A switch can be driven by motor or by hand lever. This guard keeps lever and padlock out until the motor is cut off. From the lever socket's axis, x is right and y up; z is forward from the drive plate.

- It slides 12.5 mm up on two fixed shoulders, 7 mm in diameter and 2 mm long, at x 49, y 75 and 133. It drops by its weight.
- Down, it bars the 16 mm lever. Up, it passes lever and upright cross pin, 6 × 28 mm. Free depth there: z 33 to 38.8.
- Down, it bars the padlock hole: y 46 to 64, z 49 to 58, in a plate whose right face is at x 3.5. Up, it frees 7 mm.
- Fingers lift it in front of the cover (z 43.8), through a slot at x 3 to 7, y 40 to 75.
- Within 4 mm of lift it pushes the right side of a switch roller, 4.8 mm in diameter, from x 38 to 36, at y 120.7, z 5.
- 1,200 a year.

Three things must move together: a bar before the socket, a bar beside the padlock hole and a cam for the switch. One folded sheet does all three, so none can lag behind. It is laser cut from 1.9 mm galvanised steel, which runs on the 2 mm shoulders with 0.1 mm play.

The foot lies on the drive plate. Its two slots end on the shoulders and so set the 12.5 mm travel. A web lifts the front face to z 35, 2 mm clear of the socket.

Down, the face's tail reaches 4 mm below the socket's axis. Up, it stands 8.5 mm above, just past the lever's 8 mm radius. A notch 8 mm wide lets the cross pin by.

A finger folded forward to z 62 serves as handle. It leaves 2.5 mm of the padlock hole when down and 7.5 mm when up, and a shackle there holds it up.

The web's upper end leans back by 30°. After 4 mm of lift the roller has climbed this ramp to within 0.1 mm of the straight web.

The model, in CadQuery:

```python
"""Motor shutter. Hangs before the switching spindle's socket, and its finger before the padlock eye. It must be lifted for the lever
or for a padlock, which then keep it up; in its first 4 mm its ramp opens a switch in the motor's lead.
Drawn down. The origin lies on the drive plate, 100 mm left of the socket's axis and 115 mm above it."""

import math
import cadquery as cq

WALL = 1.9
SPINDLE_U = 100
CROSS_PIN = (6, 28)
SHOULDER_SCREWS = {5: (7, (7, 2), (11, 2.7)), 6: (9, (9, 5), (13, 3.1))}
SHUTTER_U, SHUTTER_V, SHUTTER_OUT, SHUTTER_TRAVEL, SHUTTER_SCREWS = (136, 160), (-66, 27), 35, (0, 12.5), [(149, -40), (149, 18)]
SHUTTER_RAMP = (2, 10, 30)
SHUTTER_FINGER_U, SHUTTER_FINGER_V, SHUTTER_FINGER_OUT, SHUTTER_TAIL_V = 104.1, (-74, -53.5), 62, (-119, -88)


def polar(r, angle, about=(0, 0)):
    return (about[0] + r * math.cos(math.radians(angle)), about[1] + r * math.sin(math.radians(angle)))


def middle(span):
    return (span[0] + span[1]) / 2


def size(span):
    return span[1] - span[0]


def about(centre, width):
    return (centre - width / 2, centre + width / 2)


def bent(points, t):
    """Section of a bent strip: the points run along one face, and the metal lies to their left."""
    line = [cq.Vector(*p) for p in points]
    ways = [(b - a).normalized() for a, b in zip(line, line[1:])]
    lefts = [cq.Vector(-w.y, w.x) for w in ways]
    other = [p + (a + b) * (t / (1 + a.dot(b))) for p, a, b in zip(line, lefts[:1] + lefts, lefts + lefts[-1:])]
    section = cq.Sketch().polygon([p.toTuple() for p in [*line, *other[::-1], line[0]]])
    for k in range(1, len(line) - 1):
        inner, outer = (other[k], line[k]) if ways[k - 1].cross(ways[k]).z > 0 else (line[k], other[k])
        for corner, r in ((inner, t), (outer, 2 * t)):
            section = section.vertices(cq.selectors.NearestToPointSelector(corner.toTuple())).fillet(r).reset()
    return section


def strip(points, ys):
    """Strip bent in the XZ plane, as wide as ys."""
    return cq.Workplane("XZ", origin=(0, ys[1], 0)).placeSketch(bent(points, WALL)).extrude(size(ys))


(web, edge), (low, high), (start, length, angle), finger, out = SHUTTER_U, SHUTTER_V, SHUTTER_RAMP, SHUTTER_FINGER_U, SHUTTER_OUT
(left, right), (foot, neck), step, fold_end, cam_h = about(SPINDLE_U, 24), SHUTTER_TAIL_V, -40, start - 6, 14

shutter = strip([(finger + 2 * WALL, out), (web, out), (web, 0), (edge, 0)], (low, step))
shutter = shutter.union(strip([(web, cam_h), (web, 0), (edge, 0)], (step, fold_end)))
plate = cq.Workplane("XY").box(edge - web - 2 * WALL, high - fold_end, WALL, centered=False)
shutter = shutter.union(plate.translate((web + 2 * WALL, fold_end, 0)))

ramp = bent([polar(length, 90 - angle, (web, start)), (web, start), (web, fold_end)], WALL)
shutter = shutter.union(cq.Workplane("XY", origin=(0, 0, 2 * WALL)).placeSketch(ramp).extrude(cam_h - 2 * WALL))

face = [(finger + 2 * WALL, low), (finger + 2 * WALL, neck), (left, neck), (left, foot), (right, foot), (web - WALL, neck), (web - WALL, low)]
shutter = shutter.union(cq.Workplane("XY", origin=(0, 0, out)).polyline(face).close().extrude(WALL))
shutter = shutter.union(strip([(finger, SHUTTER_FINGER_OUT), (finger, out), (finger + 3 * WALL, out)], SHUTTER_FINGER_V))

# passes the lever's cross pin
shutter = shutter.cut(cq.Workplane("XY", origin=(SPINDLE_U, foot, out)).box(CROSS_PIN[0] + 2, 18, 8))

# The slots' ends stop the shutter on its screws' shoulders.
d = SHOULDER_SCREWS[5][1][0]
slot = cq.Workplane("XY").box(d + 0.4, size(SHUTTER_TRAVEL) + d, 20).edges("|Z").fillet(d / 2)
for u, v in SHUTTER_SCREWS:
    shutter = shutter.cut(slot.translate((u, v - middle(SHUTTER_TRAVEL), 0)))

result = shutter
```
